Needed: the contact tip for the main fingers of a 3,200 A breaker, 60,000 a year.

A finger is a copper blade 6 mm thick, and its neighbours stand at 6.6 mm pitch. The tip sits on the blade's front edge, centred 33 mm above the finger's pivot. The edge is straight for 8.5 mm above that centre and much further below. The contact face should stand 2 mm ahead of it.

The tip meets a flat upright pad of silver-tin oxide. At first touch the finger leans back 1.5° from upright; fully closed, it leans 5.4°. It must carry current well throughout that movement.

Twelve fingers share the pole's current, about 270 A each. A fault's first peak is 220 kA a pole, or 18 kA a finger. Springs press each tip with 60 to 90 N. Separate arcing tips make first and break last, so yours should see little arcing, but it must not weld to the pad.

A flat tip on a leaning finger would stand on its lower edge. This one is therefore crowned to a 30 mm radius, and rolls on the pad as the finger rocks. The line of contact moves from 30 x sin 1.5° = 0.8 mm to 30 x sin 5.4° = 2.8 mm below the tip's centre, well inside its half height of 6 mm.

The material is silver-nickel. It conducts well, and it differs from the pad's silver-tin oxide, which makes welding less likely. Pressing and sintering gives the crown directly, with no machining on 60,000 pieces a year.

The tip is 6 mm wide, the blade's full thickness, which keeps the 0.6 mm gap to the next finger. At 12 mm high it is brazed over 72 mm², so 270 A crosses the joint at 3.75 A/mm². It is 2 mm thick in the middle and still 1.4 mm at its upper and lower edges. Being symmetrical, it can't be fitted upside down.

CAD program (build123d, mm):

```python
"""Contact tip. Crowned, so that it rolls on the pad as the finger rocks."""

from math import dist
from build123d import *

FINGER_T = 6
TIP_T = 2
TIP_CROWN = 30


def outline(*points, r=0):
    """A polygon whose corners are rounded by r, or by a point's third number."""
    clockwise = sum((b[0] - a[0]) * (b[1] + a[1]) for a, b in zip(points, points[1:] + points[:1])) > 0
    with BuildSketch() as s:
        Polygon(*[p[:2] for p in (points[::-1] if clockwise else points)], align=None)
        for radius in {p[2] if len(p) > 2 else r for p in points} - {0}:
            corners = [p for p in points if (p[2] if len(p) > 2 else r) == radius]
            fillet([v for v in s.vertices() if any(dist((v.X, v.Y), p[:2]) < 1e-4 for p in corners)], radius)
    return s.sketch


def rect(u0, u1, v0, v1, r=0):
    return outline((u0, v0), (u1, v0), (u1, v1), (u0, v1), r=r)


def discs(points, d):
    with BuildSketch() as s, Locations(*points):
        Circle(d / 2)
    return s.sketch


def prism(plane, sketch, length, mode, taper):
    if not taper:
        return extrude(plane * sketch, length, mode=mode)
    drafted = extrude(sketch, abs(length), taper=taper, mode=Mode.PRIVATE)
    return add(plane * (drafted if length > 0 else drafted.mirror(Plane.XY)), mode=mode)


def along_x(sketch, x0, x1, mode=Mode.ADD, taper=0):
    """Extrudes a sketch in (y, z)."""
    return prism(Plane.YZ.offset(x0), sketch, x1 - x0, mode, taper)


lead = 0

with BuildPart() as p:
    along_x(rect(-TIP_T, lead + 1, -6, 6) & discs([(lead - TIP_CROWN, 0)], 2 * TIP_CROWN), -FINGER_T / 2, FINGER_T / 2)

result = p.part
```
